Closes the free end of a bench robot's hollow beam, wraps round its front corner, and takes the reaction of the belt's tension screw.

Datum: the beam end's lower front corner; y to the rear, z up.
- Beam 93 mm deep and 115 high. Its front is cut back by 1.5 mm over the last 21.5 mm, with a corner radius of 3; the cap lies flush there.
- M3 threads in the end face at y 12 and 70, z 5 and 110.
- An M4 tension screw passes at y 42.5, z 66. Its head presses inward with up to 100 N while the belt is set.
- Behind that point the beam is hollow from y 36.5 to 90 and z 12 to 88.
- Visible; same colour as the anodised beam.
- 800 a year.

Flush with a 1.5 mm step means 1.5 mm sheet, bent once with an inside radius of 3 mm to follow the beam's corner. 5052-H32 bends without cracking and can be anodised together with the beam.

The tension screw's head bears only 6 mm from the edge of the hollow. Taking a strip 20 mm wide across it, the moment is 100 × 6 × 47.5/53.5 = 533 N mm. Less the 4.5 mm hole, the strip has 15.5 × 1.5²/6 = 5.8 mm³, so the stress is 92 MPa, about half the yield strength. No doubler is needed.

The distance from bend to holes varies from piece to piece. The four screw holes are therefore 3.8 mm for M3, and the front leg ends 0.4 mm short of the step, which leaves an even seam.

The part in FreeCAD (millimetres):

```python
"""Right cap. x runs from the middle of the beam's length, so the beam's end is at x = 272; y and z are as in the brief."""

import math

import FreeCAD as App
import Part
from FreeCAD import Vector

CLEARANCE = {3: 3.4, 4: 4.5, 5: 5.5, 8: 9}
WIDE_HOLE = 3.8  # for an M3 screw whose place depends on a bend or a weld
BACK_Z = -7.5
TENSIONER_T = 12
JACK_Y = (0, 9)
JACK_Z = BACK_Z - TENSIONER_T / 2
DEPTH = 93
BEAM_L = 544
BEAM_H = 115
Y_SEAT = 29
Y_CENTRE_Z = 57
CAP_SHEET, CAP_R, CAP_WRAP, CAP_SEAM = 1.5, 3, 23, 0.4
CAP_HOLES = [(y, z) for y in (12, 70) for z in (5, 110)]
UP = Vector(0, 0, 1)
RIGHT = Vector(1, 0, 0)


def hole(d, depth, x, y, z):
    """A cutter that goes in from x, towards the beam."""
    return Part.makeCylinder(d / 2, depth, Vector(x - depth, y, z), RIGHT)


def bend(centre, r):
    """The quarter arc of a bend, from the wrap to the end sheet."""
    middle = centre + Vector(math.cos(math.pi / 4), -math.sin(math.pi / 4), 0) * r
    return Part.Arc(centre + Vector(0, -r, 0), middle, centre + Vector(r, 0, 0)).toShape()


end, outer = BEAM_L / 2 + CAP_SHEET, BEAM_L / 2 + CAP_SHEET - CAP_WRAP + CAP_SEAM
r_out = CAP_R + CAP_SHEET
centre = Vector(end - r_out, r_out, 0)

section = Part.Wire([
    Part.LineSegment(Vector(outer, 0, 0), Vector(centre.x, 0, 0)).toShape(),
    bend(centre, r_out),
    Part.LineSegment(Vector(end, centre.y, 0), Vector(end, DEPTH, 0)).toShape(),
    Part.LineSegment(Vector(end, DEPTH, 0), Vector(end - CAP_SHEET, DEPTH, 0)).toShape(),
    Part.LineSegment(Vector(end - CAP_SHEET, DEPTH, 0), Vector(end - CAP_SHEET, centre.y, 0)).toShape(),
    bend(centre, CAP_R),
    Part.LineSegment(Vector(centre.x, CAP_SHEET, 0), Vector(outer, CAP_SHEET, 0)).toShape(),
    Part.LineSegment(Vector(outer, CAP_SHEET, 0), Vector(outer, 0, 0)).toShape(),
])
part = Part.Face(section).extrude(UP * BEAM_H)

holes = [hole(WIDE_HOLE, CAP_SHEET, end, y, z) for y, z in CAP_HOLES]
holes.append(hole(CLEARANCE[4], CAP_SHEET, end, Y_SEAT - JACK_Z, Y_CENTRE_Z + JACK_Y[1]))

result = part.cut(holes)
Part.show(result)
```
